Keep fingers and spatter off the pinion that turns a welding table. Sizes are from the pinion's axis and from the plate that the guard stands on.

- The pinion is 132 mm over its tips, with teeth from 10 to 76 mm high. The bolt on its end reaches 98.5 mm.
- The table's gear lies 378 mm away, centre to centre, inside a fixed round guard of 360 mm outside radius. That guard has a window for the pinion, 104 mm high, and its edges lie 71° either side of the line between the centres.
- A flat 3 mm lid, 161 mm across, closes the top. Two flat feet hold the guard to the plate. Both are separate pieces, welded on.
- The table's underside passes 125 mm above the plate. The nuts in its slots hang 14 mm lower, at 111 mm, and pass over the guard.
- The teeth need grease without the guard coming off.
- No load but knocks. 20 a year.

A strip of 3 mm mild steel, cut flat and rolled to an arc, is enough for a guard that only takes knocks. It welds to the lid and feet without preparation.

The outside radius is 82 mm, which leaves 13 mm between the tooth tips and the inside. The height is 104 mm: the lid on top then clears the pinion's bolt by 5.5 mm and stays 18 mm under the table and 4 mm under the nuts in its slots, and the strip matches the window in the round guard. Bolts in those slots must end inside their nuts, or they can strike the lid.

The arc covers 214°, so each end stops at 73° from the line of centres. That leaves a gap of less than 3 mm to the round guard, too small for a finger, and the two guards don't touch.

At the back, halfway up, an M8 × 1 hole takes a grease nipple that points straight at the teeth.

The model, in FreeCAD:

```python
"""Pinion guard."""

import FreeCAD as App
import Part
from FreeCAD import Vector

NIPPLE = 8
NIPPLE_THREAD = 10

GUARD_T = 3
PINION_GUARD_R, PINION_GUARD_H, PINION_GUARD_ARC = 82, 104, 214  # it comes off to show the teeth


def rolled_strip(radius, arc, height):
    """Open toward +X."""
    sector = Part.makeCylinder(radius, height, Vector(0, 0, 0), Vector(0, 0, 1), arc)
    sector = sector.rotated(Vector(0, 0, 0), Vector(0, 0, 1), 180 - arc / 2)
    return sector.cut(Part.makeCylinder(radius - GUARD_T, height))


GUARD_NIPPLE_Z = PINION_GUARD_H / 2

part = rolled_strip(PINION_GUARD_R, PINION_GUARD_ARC, PINION_GUARD_H)
hole = Part.makeCylinder(
    NIPPLE / 2, NIPPLE_THREAD, Vector(-PINION_GUARD_R, 0, GUARD_NIPPLE_Z), Vector(1, 0, 0)
)

result = part.cut(hole)
Part.show(result)
```
